- A thermal cut-out sits on the side of each hot bar in a pouch sealer. This part covers its mains connections from fingers and presses it onto the bar, so that it feels the true temperature.
- Datum: centre of the cut-out, on the outer face of its ears; z points away from the bar.
- Cut-out body: 16 across, standing up to z 11.2.
- Ears: 32 x 8 overall and 0.8 thick, with 3.4 holes at x ±12. The bar has M3 threads behind them.
- Two leads leave one above the other toward +x, at y 6, from a potted block 3.6 wide.
- Temperature: the bar runs at 200 °C, and the cut-out opens at 280 °C.
- 220 V, in vacuum or thin argon.
- Needed: 400 a year. A small tool can be paid for, a large one can't.

At 280 °C and 220 V the cover has to insulate and keep its shape. Steatite does both, and can be dry-pressed from powder and fired. That asks for a shape open on one side, without undercuts.

- **Body:** 38 x 22 x 14 with 3 mm corners.
- **Room for the cut-out:** 17 across and 11.8 deep, 0.5 clear all round and 0.6 above. The shroud therefore rests on the ears, not on the body, and its screws press the ears to the bar.
- **Lead way:** 5 wide, out through one end. It is as deep as the room, so both are formed to one level under a roof of 2.2.
- **Screw holes:** 3.4 at 24 pitch, right through. With M3 screws they forgive 0.4 mm of pitch error, about 1.7% of firing scatter.
- **Walls:** 1.8 between room and screw holes, 2.5 at the long sides.

Over ears 0.8 thick, the rim stands 0.8 off the bar, far too little for a finger.

From 20 to 280 °C, stainless screws outgrow the 14.8 of shroud and ear under their heads by about 0.03 mm, which is about all that tightening stretches them, and in vacuum a loose cut-out feels the bar too late. Each screw therefore has a conical spring washer under its head, 6 x 3.2 x 0.3 and dished by 0.15. Tightening flattens it; in the heat it rises by 0.03 at most and still presses with about 100 N. At 6 across it stays clear of the roof over room and lead way, and it is of 17-7 PH stainless steel, which keeps its spring at that heat.

CAD program (build123d, mm):

```python
"""Cut-out shroud."""

from build123d import *

CLEAR = {3: 3.4, 4: 4.5, 5: 5.5, 6: 6.6, 8: 9, 10: 11}  # ISO 273
CUTOUT_PITCH = 24
SHROUD, SHROUD_R, SHROUD_ROOM, SHROUD_DEPTH, LEAD_WAY, LEAD_WAY_X, LEAD_Y = (38, 22, 14), 3, 17, 11.8, 5, 1, 6  # over a cut-out
CUT = Mode.SUBTRACT

length, width, height = SHROUD
with BuildPart() as shroud:
    with BuildSketch():
        RectangleRounded(length, width, SHROUD_R)
        with GridLocations(CUTOUT_PITCH, 0, 2, 1):
            Circle(CLEAR[3] / 2, mode=CUT)  # M3 screws, with conical spring washers under their heads
    extrude(amount=height)
    with BuildSketch():
        Circle(SHROUD_ROOM / 2)
        with Locations((length / 2, LEAD_Y)):
            SlotCenterToCenter(length - 2 * LEAD_WAY_X, LEAD_WAY)
    extrude(amount=SHROUD_DEPTH, mode=CUT)

result = shroud.part
```
